This part carries the outboard end of a hollow drive gear in a ball bearing, inside a closed wheel hub.

Take the bearing's outboard face as zero and measure inboard. The bearing is 20 x 32 x 7 mm; its inner ring is about 23.8 mm outside. A snap ring with a 29.8 mm opening lies over the outer ring from 7 to 8.2 mm. The gear starts at 10.5 mm with a 31 mm bore, which ends at 25.5 mm against the ends of its splines.

The plug must stay fast in the gear. The bearing is already in a blind housing, and nothing can support its inner ring from behind, so no assembly force may pass through the balls. That ring stands still under its load.

Thrust towards the bearing is up to 145 N; the radial load is a few newtons and no drive torque passes. It lives in grease. We need 30,000 a year.

Loads are small, but two diameters must be accurate. The plug is pressed and sintered steel, with both fits ground.

The stub is 19.98 mm by 7 mm, 0.02 mm loose in the bearing, so it slides in by hand and loads no balls. A loose fit is acceptable here because the inner ring does not turn under its load.

The 23 mm shank forms a shoulder that takes the 145 N on the inner ring. It stays inside that ring's 23.8 mm outside diameter and passes through the snap ring with 3.4 mm to spare all round.

The head is 31.04 mm by 8 mm, a 0.04 mm press fit in the gear. It stops against the spline ends, which sets the total length of 25.5 mm. Chamfers of 0.4 mm lead both ends in. A 12 mm hole runs right through.

CAD program (OpenSCAD, mm):

```openscad
// End plug.

$fn = 96;

BEARING_Z = 4.5;
BEARING_BORE = 20;
BEARING_W = 7;
PLUG_TOP = 30;
PLUG_HOLE = 12;
PLUG_D = 31;
PLUG_H = 8;
PLUG_SHANK_D = 23;
PLUG_GRIP = 0.04;
LEAD_IN = 0.4;
STUB_PLAY = 0.02;  // f6 in the 6804's inner ring, which stands still under its load: the greased stub slides in by hand
PLUG_L = PLUG_TOP - BEARING_Z;

module plug() {
    stub_r = (BEARING_BORE - STUB_PLAY) / 2;
    shank_r = PLUG_SHANK_D / 2;
    head_r = (PLUG_D + PLUG_GRIP) / 2;
    hole_r = PLUG_HOLE / 2;

    rotate_extrude()
        polygon([
            [hole_r, 0],
            [stub_r - LEAD_IN, 0],
            [stub_r, LEAD_IN],
            [stub_r, BEARING_W],
            [shank_r, BEARING_W],
            [shank_r, PLUG_L - PLUG_H],
            [head_r, PLUG_L - PLUG_H],
            [head_r, PLUG_L - LEAD_IN],
            [head_r - LEAD_IN, PLUG_L],
            [hole_r, PLUG_L]
        ]);
}

plug();
```
